- Covers the adjustable stops at the back of an air actuator. The user pulls it off by hand to set them, and it must not fall off in any attitude.
- Datum: the actuator's back face, 29 mm across.
- It goes over a steel ring 26.4 mm across and 8.5 high, with a groove 0.4 deep whose bottom is at 6.
- On the ring: three fixed screw heads, 4.5 mm across, up to 11, on a 22 mm circle at 30, 150 and 270 degrees. Two movable heads of the same height stay within radius 8.5.
- Air elbows stand beside it at -125 and -175 degrees, from radius 15.9 outward, reaching back to 13; their tubes run on rearward.
- Room behind the datum: 47 mm.
- 300 a year, no mould; indoor use.

Fingers can't get round the wide part, because the elbows stand beside it. A hollow nose, 17.5 mm across and 17 long, therefore gives a grip behind them, about 9.5 mm clear of the tubes. The whole cap is 29.2 mm high and ends at 29.5.

Without a mould, powder-printed PA12 is the simple way to a thin shell with snaps. Skirt and nose have 1 mm walls, and the narrowest slits are 0.6, which the process can clear of powder.

The skirt matches the actuator's 29 mm and fits over the ring with 0.3 mm all round. Three tabs have barbs that reach 0.3 mm inside the ring's outer diameter. The barbs have a gentle ramp going on and 45 degrees coming off, so a straight pull releases them. The tabs are only 2.4 mm long, so the band below must flex too; strain and pull-off force have to be tested.

Three pockets, 5.3 mm wide, fit over the fixed screw heads and stop the cap turning. Notches leave those heads in view.

The model, in FreeCAD:

```python
"""Cap."""

import math
import FreeCAD as App
import Part
from FreeCAD import Vector

RAMP = math.tan(math.radians(30))  # slope of lead-ins
THIRDS = (0, 120, 240)
ACTUATOR_D = 29
MOUNT_AT = 90
BACK_AT = 30
STOP_D, STOP_L, STOP_BORE = 26.4, 8.5, 17.5
CAP_L, CAP_WALL, NOSE_D, NOSE_L = 12.5, 1, 17.5, 17
NOTCH_FROM, NOTCH_W, NOTCH_DEEP = 9.2, 5.3, 5
SLIT_FROM, SLIT_L, SLIT_W, TAB_W, TAB_SLIT = 4.1, 3.4, 0.6, 3.6, 1
CAP_GAP = 0.3
BARB = 0.3
BARB_FROM = 6.1


def disc(d, start, end):
    return Part.makeCylinder(d / 2, end - start, Vector(0, 0, start))


def rims(shape, *circles):
    """The round edges at each (diameter, height)."""
    return [e for e in shape.Edges if isinstance(e.Curve, Part.Circle)
            and any(abs(2 * e.Curve.Radius - d) < 1e-3 and (e.Curve.Center - Vector(0, 0, z)).Length < 1e-3
                    for d, z in circles)]


def thirds(shape, angle):
    """Three copies around the z axis, the first one turned by the angle."""
    return [shape.rotated(Vector(0, 0, 0), Vector(0, 0, 1), angle + a) for a in THIRDS]


def catch(deep, z, high):
    """Section of the cap's barbs and of their groove: a ramp on the way on, 45 degrees on the way off."""
    r = STOP_D / 2 - deep
    points = [Vector(r, 0, z), Vector(r + high, 0, z - high / RAMP), Vector(r + high, 0, z + high)]
    return Part.Face(Part.makePolygon(points + points[:1]))


inside, top, over_heads = ACTUATOR_D / 2 - CAP_WALL, CAP_L + NOSE_L, CAP_L - CAP_WALL
tab_angle = math.degrees(TAB_W / inside)

cap = disc(ACTUATOR_D, CAP_GAP, CAP_L).fuse(disc(NOSE_D, CAP_L, top)).removeSplitter()
cap = cap.makeFillet(0.6, rims(cap, (ACTUATOR_D, CAP_L), (NOSE_D, CAP_L), (NOSE_D, top)))
cap = cap.cut(disc(2 * inside, 0, STOP_L))
cap = cap.cut(disc(STOP_BORE + 2 * CAP_GAP, 0, over_heads))
cap = cap.cut(disc(NOSE_D - 2 * CAP_WALL, 0, top - CAP_WALL))

# pockets, in which the ring screws' heads key the cap
pocket = Part.makeBox(inside, NOTCH_W, over_heads - STOP_L, Vector(0, -NOTCH_W / 2, STOP_L))
cap = cap.cut(thirds(pocket, BACK_AT))

# notches, round at their inner end and open outward
notch_end = ACTUATOR_D / 2 - NOTCH_DEEP
x1, x2, y = notch_end + NOTCH_W / 2, ACTUATOR_D / 2 + NOTCH_DEEP, NOTCH_W / 2
arc = Part.Arc(Vector(x1, y, NOTCH_FROM), Vector(notch_end, 0, NOTCH_FROM), Vector(x1, -y, NOTCH_FROM)).toShape()
sides = Part.makePolygon([Vector(x1, -y, NOTCH_FROM), Vector(x2, -y, NOTCH_FROM),
                          Vector(x2, y, NOTCH_FROM), Vector(x1, y, NOTCH_FROM)])
notch = Part.Face(Part.Wire([arc] + sides.Edges)).extrude(Vector(0, 0, CAP_L))
cap = cap.cut(thirds(notch, BACK_AT)).removeSplitter()

# barbs
barb = catch(BARB, BARB_FROM, BARB + 2 * CAP_GAP).revolve(Vector(0, 0, 0), Vector(0, 0, 1), tab_angle)
cap = cap.fuse(thirds(barb, MOUNT_AT - tab_angle / 2)).removeSplitter()

for side in (-NOTCH_W / 2, NOTCH_W / 2):
    slit = Part.makeBox(3, SLIT_W, SLIT_L, Vector(inside - 1, side - SLIT_W / 2, SLIT_FROM))
    cap = cap.cut(thirds(slit, BACK_AT))

# snap tabs
tab_w = TAB_W + 2 * TAB_SLIT
around_tab = Part.makeBox(3, tab_w, SLIT_L, Vector(inside - 1, -tab_w / 2, SLIT_FROM))
tab = Part.makeBox(3, TAB_W, SLIT_L - TAB_SLIT, Vector(inside - 1, -TAB_W / 2, SLIT_FROM))
cap = cap.cut(thirds(around_tab.cut(tab), MOUNT_AT))

result = cap.removeSplitter()
Part.show(result)
```
